We need 50 million throwaway tips a year, each carrying one liquid sample on a hand pipette. Take the tip's top end as datum. The pipette's cone seats 9 mm deep; it is 6.8 mm across its end, widens 0.07 mm per mm, and needs 0.04 mm of press on the diameter. Some cones widen by 0.05 or 0.09 instead. A sleeve pushes on the top end to eject.

Tips hang in tray holes of 7.9 ± 0.1 mm at 9 mm pitch, with 35 mm of room above the plate's top face and 70 mm below. A 50 N mounting push passes into the tray.

Hold 1250 µl with 10 mm of air below the cone, and show 500 µl. Water must fill it in 3 s at 2.5 kPa. Leave a seat for a future 4 mm filter plug above the liquid. Expect steam at 121 °C, ethanol and dilute bleach.

The cone needs a collar too wide for the tray hole, so the tip hangs from a shoulder 30 mm down. At 8.4 mm it overlaps the hole by 0.25 mm a side. The worst sizes leave 0.15 mm, where a 50 N push bears at about 13 MPa, and polypropylene yields near 30. An 8.2 mm shoulder would leave only 0.05 mm, and the push would dent its edge at about 40 MPa.

Medical polypropylene stands the steam and stretches enough to strip five sealing rings off a moulding core. Their crests lie on a shallow arc, so that cones of other tapers touch three rings sooner. The 8.7 mm rim stays inside the pitch and gives the sleeve a flat face.

Below the seat the bore has only slight draft, which keeps the wall near 0.8 mm. 1250 µl then stands 12.6 mm below the cone. A low ring at 15.5 mm awaits the filter. An outside step at 48 mm marks 500 µl and draws freely from the cavity. The 0.8 mm orifice passes the fill in about 1.2 s before losses.

CAD program (FreeCAD, mm):

```python
"""Tip, built point up: Z is 0 at the rim (the top end in use) and grows towards the point."""

import FreeCAD as App
import Part
from FreeCAD import Vector

LENGTH = 90
RIM_D = 8.7
TRAY_HOLE_D, LEDGE = 7.9, 0.25  # the tray's hole, and the shoulder's overlap on each side of it
SHOULDER_AT, SHOULDER_D = 30, TRAY_HOLE_D + 2 * LEDGE
SHOULDER_R = 0.1  # at the root only: the outer corner stays square to bear on the tray
BARREL_D = 7.1
LEVEL_AT, LEVEL_WIDTH = 48, 0.1  # level ring; this bore holds 500 µl below it
LEVEL_STEP = 0.08  # the ring is a step that faces the point, so the cavity draws off it freely
NOSE_AT, NOSE_D = 75, 4.8
POINT_D = 1.3
CONE_D, SEAT_TAPER, SEATED, PRESS = 6.8, 0.07, 9, 0.04
WALL = 0.5  # barrel wall
ORIFICE_D = 0.8
SEAT_D = CONE_D + SEAT_TAPER * SEATED - PRESS  # 7.39: the line of the ring crests at the rim
MOUTH_D, LEAD_IN = 7.8, 1.2
NECK_AT, NECK_D = 29, 6.7  # past the cone's end the bore has only its draft, for an even wall; here it follows the shoulder in
SEAL_COUNT, SEAL_AT, SEAL_PITCH, SEAL_WIDTH = 5, 2.6, 1.2, 0.9
SEAL_HEIGHT = 0.15  # of the middle ring, which takes the full press
SEAL_CROWN = 0.01  # the end rings are this much lower, so cones of taper 0.05 to 0.09 bear on three rings or more
STOP_AT, STOP_WIDTH = 15.5, 0.6  # upper ring; a filter version would seat its plug here
STOP_HEIGHT = 0.08
SEAT_TOP = (SEAT_D / 2 + SEAL_HEIGHT, 0)
SEAT_START = (SEAT_TOP[0] - SEAT_TAPER / 2 * LEAD_IN, LEAD_IN)
SEAT_END = (SEAT_TOP[0] - SEAT_TAPER / 2 * SEATED, SEATED)
NECK = (NECK_D / 2, NECK_AT)
LEVEL_R = (BARREL_D + (NOSE_D - BARREL_D) * (LEVEL_AT - SHOULDER_AT) / (NOSE_AT - SHOULDER_AT)) / 2
OUTSIDE = [(RIM_D / 2, 0), (SHOULDER_D / 2, SHOULDER_AT), (BARREL_D / 2, SHOULDER_AT),
           (LEVEL_R + LEVEL_STEP, LEVEL_AT - LEVEL_WIDTH), (LEVEL_R, LEVEL_AT), (NOSE_D / 2, NOSE_AT), (POINT_D / 2, LENGTH)]
BORE = [(MOUTH_D / 2, 0), SEAT_START, SEAT_END, NECK, (BARREL_D / 2 - WALL, SHOULDER_AT),
        (NOSE_D / 2 - WALL, NOSE_AT), (ORIFICE_D / 2, LENGTH)]
ORIGIN, AXIS = Vector(0, 0, 0), Vector(0, 0, 1)


def bead(start, end, at, width, height):
    """Section of a rounded ring in the bore, on the cone from start to end."""
    slope = (end[0] - start[0]) / (end[1] - start[1])
    foot, crest, toe = [Vector(start[0] + slope * (z - start[1]) - rise, 0, z)
                        for z, rise in ((at - width / 2, 0), (at, height), (at + width / 2, 0))]
    arc = Part.Arc(foot, crest, toe).toShape()
    return Part.Face(Part.Wire([arc, Part.makeLine(toe, foot)]))


# Upper body, shoulder, barrel with its level ring, and nose
outline = [Vector(r, 0, z) for r, z in OUTSIDE + BORE[::-1] + OUTSIDE[:1]]
tip = Part.Face(Part.makePolygon(outline)).revolve(ORIGIN, AXIS, 360)
root = [e for e in tip.Edges
        if isinstance(e.Curve, Part.Circle)
        and abs(e.Curve.Center.z - SHOULDER_AT) < 1e-5
        and abs(e.Curve.Radius - BARREL_D / 2) < 1e-5]
tip = tip.makeFillet(SHOULDER_R, root)

# Sealing rings, their crests on a shallow arc, and the upper ring
sections = []
for n in range(SEAL_COUNT):
    height = SEAL_HEIGHT - SEAL_CROWN * (2 * n / (SEAL_COUNT - 1) - 1) ** 2
    sections.append(bead(SEAT_START, SEAT_END, SEAL_AT + n * SEAL_PITCH, SEAL_WIDTH, height))
sections.append(bead(SEAT_END, NECK, STOP_AT, STOP_WIDTH, STOP_HEIGHT))
rings = [section.revolve(ORIGIN, AXIS, 360) for section in sections]

result = tip.multiFuse(rings).removeSplitter()
Part.show(result)
```
